Each of a simulator's two screens hangs on an arm whose first member, 200 a year, turns on a 35 mm pole in two plastic bushes (39 mm outside, 12 mm long, with a 2 mm flange) and shares the pole with its twin, mounted 12 mm higher or lower and pointing the other way. Its outer end, 230 mm from the pole and with its top 89 mm above the root's underside, holds an upright 16 mm spigot in two bushes of 18 mm outside diameter over a length of 32 mm, with a 24 mm washer and spring below, and stops a 5 mm pin, 17 mm from the spigot, at 60 degrees each side of the arm's line. There the rest of the arm brings 80 N and 27 N m, and two screen leads, 3.5 and 4.5 mm thick, should run along it out of sight, behind a cover on two M3 screws 70 mm apart; at the root a 5 mm stop pin stands 29 mm from the pole's axis.

Sharing the pole shapes the root. It has two eyes, each 10 mm high, with a 14 mm gap between them, and the twin's 10 mm eye lies in that gap with a 2 mm flange on one side and 2 mm of free space on the other. The eyes' centres are 24 mm apart, which spreads the tilting moment.

From there a bar 30 mm wide climbs at 12 degrees to a round boss of 44 mm. The boss is 41 mm high: 32 mm of bore for the bushes and a 9 mm well that hides washer and spring. An arc groove in its top stops the pin.

The leads lie in a channel, 20 mm wide and 12 mm deep, in the underside, so the bar is a U. Near the root it sees 27 + 80 x 0.164 = 40 N m. With a modulus of about 880 mm³ at the lips that is 45 MPa, well inside 6061-T6. That is with the arm stretched out. With the elbow bent square, the 27 N m twists the open U instead: with a torsion constant of about 5750 mm⁴ and a floor 8.4 mm thick, 27 000 x 8.4 / 5750 = 39 MPa of shear. Together with the bending that left is equivalent to about 70 MPa, the higher figure, and still well inside.

I mill it from a block. At 200 a year a casting would save metal, but the eyes, the boss's bores and the groove would still need machining.

CAD program (build123d, mm):

```python
"""Lower link."""

import math
from build123d import *

SIDES = (-1, 1)  # left, right
PITCH = {3: 0.5, 4: 0.7, 5: 0.8, 6: 1, 8: 1.25, 12: 1.75, 22: 1}
LEAD_IN = 0.5
UP = (0, 0, 1)
DOWN = (0, 0, -1)
BACK = (0, 1, 0)
ON = (Align.CENTER, Align.CENTER, Align.MIN)
COLLAR_D = 48
SHOULDER_PIN_R = 29
EYE_H, EYE_FLANGE, EYE_BORE, EYE_WEB = 10, 2, 39, COLLAR_D / 2 + 0.5  # ISO 3547 flanged bush 35 x 39 x 12
EYE_STEP = EYE_H + EYE_FLANGE
LINK_ROOT_H = 2 * EYE_STEP + EYE_H
LINK_L, LINK_W, LINK_NECK, LINK_SLOPE, LINK_RISE = 230, 30, 66, 12, 89
CHANNEL_W, CHANNEL_DEEP, CHANNEL_SPAN, COVER_SCREWS = 20, 12, (48, 204), (92, 162)  # cable way along the link's underside
BOSS_D, BOSS_H = 44, 41
SOCKET_D = 18
SOCKET_L = 32
SOCKET_WELL = 27
GROOVE_R = 17
GROOVE_DEEP = 4
STOP_PIN_D = 5
STOP_PIN_HOLE = 4.98
ELBOW_BEND = (0, 120)
ELBOW_SWING = (ELBOW_BEND[1] - ELBOW_BEND[0]) / 2


def polar(radius, angle):
    return radius * math.cos(math.radians(angle)), radius * math.sin(math.radians(angle))


def aim(at, way):
    """The place whose z axis points along way."""
    return Location(Plane(tuple(at), z_dir=way))


def zone(x0, x1, y0, y1, z0, z1):
    return Solid.make_box(x1 - x0, y1 - y0, z1 - z0, Plane((x0, y0, z0)))


def holes(points, way, d, depth, mouth=0.0):
    """Holes from these points along way; mouth is the diameter of a 90 degree chamfer or countersink."""
    with Locations(*[aim(p, way) for p in points]):
        Cylinder(d / 2, depth, align=ON, mode=Mode.SUBTRACT)
        if mouth:
            Cone(mouth / 2, d / 2, (mouth - d) / 2, align=ON, mode=Mode.SUBTRACT)


def tapped(points, way, thread, depth):
    """Blind threads, drilled three pitches deeper."""
    holes(points, way, thread, depth)
    holes(points, way, round(thread - PITCH[thread] + 0.001, 1), depth + 3 * PITCH[thread])


def outline(corners):
    """A sketch through corners (x, y) or (x, y, radius)."""
    with BuildSketch() as sketch:
        Polygon(*[c[:2] for c in corners], align=None)
        for x, y, radius in (c for c in corners if len(c) > 2):
            fillet(sketch.vertices().sort_by_distance((x, y, 0))[0], radius)
    return sketch.sketch


def arc_slot(radius, middle, swing, pin):
    """The slot in which a pin swings that far to each side of middle and stops."""
    width = pin + 0.4
    reach = swing - math.degrees(0.15 / radius)
    with BuildSketch() as sketch:
        with BuildLine():
            path = CenterArc((0, 0), radius, middle - reach, 2 * reach)
        SlotArc(path, width)
    return sketch.sketch


def blended(sketch, half_width, radius, xs):
    """Rounds the inside corners where a bar of that half width meets a boss, near these x."""
    with BuildSketch() as rounded:
        add(sketch)
        fillet([rounded.vertices().sort_by_distance((x, s * half_width, 0))[0] for x in xs for s in SIDES], radius)
    return rounded.sketch


def across(sketch, width):
    """A side view in x and z, drawn out along y."""
    return extrude(Plane.XZ.offset(width / 2) * sketch, width, BACK, mode=Mode.PRIVATE)


def socket(at, height, middle, swing):
    """Bore for two flanged bushes, well for the drag spring, and the stop pin's groove."""
    x, y, z = at
    holes([at], DOWN, SOCKET_D, height, SOCKET_D + 2 * LEAD_IN)
    holes([(x, y, z - height)], UP, SOCKET_WELL, height - SOCKET_L)
    extrude(Pos(at) * arc_slot(GROOVE_R, middle, swing, STOP_PIN_D), GROOVE_DEEP, DOWN, mode=Mode.SUBTRACT)


LINK_KNEE = LINK_L - BOSS_D / 2 - 12  # the underside is level from here on
UNDERSIDE = Plane((LINK_KNEE, 0, LINK_RISE - BOSS_H), (polar(1, LINK_SLOPE)[0], 0, polar(1, LINK_SLOPE)[1]), (polar(1, LINK_SLOPE)[1], 0, -polar(1, LINK_SLOPE)[0]))


def along_link(x):
    """Distance along the underside from the knee, for a place x from the pole."""
    return x - LINK_KNEE


def link_plan():
    r = COLLAR_D / 2
    with BuildSketch() as plan:
        Circle(r)
        add(outline([(0, -r), (r + 2, -r), (LINK_NECK, -LINK_W / 2, 40), (LINK_L, -LINK_W / 2), (LINK_L, LINK_W / 2), (LINK_NECK, LINK_W / 2, 40), (r + 2, r), (0, r)]))
        with Locations((LINK_L, 0)):
            Circle(BOSS_D / 2)
    return blended(plan.sketch, LINK_W / 2, 9, [LINK_L - 16])


def link_side():
    r, slope = COLLAR_D / 2, math.tan(math.radians(LINK_SLOPE))
    boss, face, end = LINK_RISE - BOSS_H, LINK_L - BOSS_D / 2 - 1, LINK_L + BOSS_D / 2 + 1
    return outline([(-r - 1, 0), (r + 4, 0, 10), (r + 22, boss - (LINK_KNEE - r - 22) * slope, 10), (LINK_KNEE, boss, 20), (end, boss), (end, LINK_RISE), (face, LINK_RISE),
                    (face, LINK_ROOT_H + (face - r - 8) * slope, 6.5), (r + 8, LINK_ROOT_H, 20), (-r - 1, LINK_ROOT_H)])


with BuildPart() as link:
    extrude(link_plan(), LINK_RISE, UP)
    add(across(link_side(), COLLAR_D + 2), mode=Mode.INTERSECT)
    add(zone(-COLLAR_D, EYE_WEB, -COLLAR_D, COLLAR_D, EYE_H, 2 * EYE_STEP), mode=Mode.SUBTRACT)  # the other link's eye lies here
    holes([(0, 0, 0)], UP, EYE_BORE, LINK_ROOT_H, EYE_BORE + 2 * LEAD_IN)
    holes([(SHOULDER_PIN_R, 0, 0)], UP, STOP_PIN_HOLE, LINK_ROOT_H + 1)
    socket((LINK_L, 0, LINK_RISE), BOSS_H, 0, ELBOW_SWING)
    with BuildSketch(UNDERSIDE.offset(6)):  # cable way, with the threads for the cover's screws in its floor
        with Locations((along_link(sum(CHANNEL_SPAN) / 2), 0)):
            RectangleRounded(CHANNEL_SPAN[1] - CHANNEL_SPAN[0], CHANNEL_W, 6)
    extrude(amount=-6 - CHANNEL_DEEP, mode=Mode.SUBTRACT)
    tapped([UNDERSIDE.from_local_coords((along_link(x), 0, -CHANNEL_DEEP)) for x in COVER_SCREWS], -UNDERSIDE.z_dir, 3, 5)

result = link.part
```
